Design the hand knob that clamps the elevation of a ball robot's head. Distances run along its axis from the outer face of the yoke's cheek.

- Cheek: polycarbonate, 2.5 mm thick, with a 4.2 mm hole.
- Thread: a brass M4 insert behind the cheek, from 2.65 to 6.65 mm inward. The cheek moves in by about 0.1 mm when clamped.
- The balls' way begins 8.0 mm inward. Nothing may enter it.
- Outside, at the end of the head's swing, the corner of a housing comes within 6.0 mm of the knob's axis at 1.5 mm outward, and within 5.4 mm at 3.3 mm outward. From 6 mm outward the space is free.
- Clamping force at least 42 N, by fingers alone, many times a session.
- Quantity: 10,000 a year.

The knob has to reach the whole insert yet stop short of the balls. Its M4 stud is 7.2 mm long, so it passes the insert's end at 6.65 mm and leaves about 0.8 mm to the balls' way, still over half a millimetre when clamped.

A shoulder 10 mm across and 1.5 mm thick presses on the cheek. The housing's corner comes within 5.4 mm of the axis just beyond it, where a 5 mm radius would leave only 0.4 mm for the head's play and the mouldings' tolerances. So the knob necks down to 7 mm until 7 mm outward, which leaves 1.9 mm. The grip follows in the free space, 10 mm across and 10 mm long.

Free-cutting brass suits a piece that is all turning and threading, done from bar in one set-up with the stud outward. A relief under the shoulder, 3 mm across and 1.3 mm long, lets the threading tool run out and the shoulder seat flat.

The part in build123d (millimetres):

```python
"""Tilt knob."""

from build123d import *

KNOB_D, KNOB_L, KNOB_NECK, KNOB_SHOULDER, KNOB_STUD, KNOB_RELIEF = 10, 10, (7, 7), 1.5, 7.2, 1.3


def outline(*corners):
    """A polygon; a corner given as (x, y, r) is rounded."""
    with BuildSketch() as sketch:
        with BuildLine():
            Polyline(*[c[:2] for c in corners], close=True)
        make_face()
        for c in corners:
            if len(c) > 2 and c[2]:
                fillet(sketch.vertices().sort_by_distance((*c[:2], 0))[0], c[2])
    return sketch.face()


def turned(*profile, axis=Axis.Z, mode=Mode.ADD):
    """Revolves a profile of (radius, place along the axis)."""
    face = outline(*profile).moved(Plane.XZ.location) if axis == Axis.Z else outline(*[(c[1], c[0], *c[2:]) for c in profile])
    return revolve(face, axis, mode=mode)


neck, length = KNOB_NECK
r, top = KNOB_D / 2, length + KNOB_L
with BuildPart() as part:
    turned((0, -KNOB_STUD), (1.5, -KNOB_STUD), (2, 0.5 - KNOB_STUD), (2, -KNOB_RELIEF), (1.5, -KNOB_RELIEF), (1.5, 0), (r, 0), (r, KNOB_SHOULDER),
           (neck / 2, KNOB_SHOULDER), (neck / 2, length), (r - 0.5, length), (r, length + 0.5), (r, top - 1), (r - 1, top), (0, top))

result = part.part
```
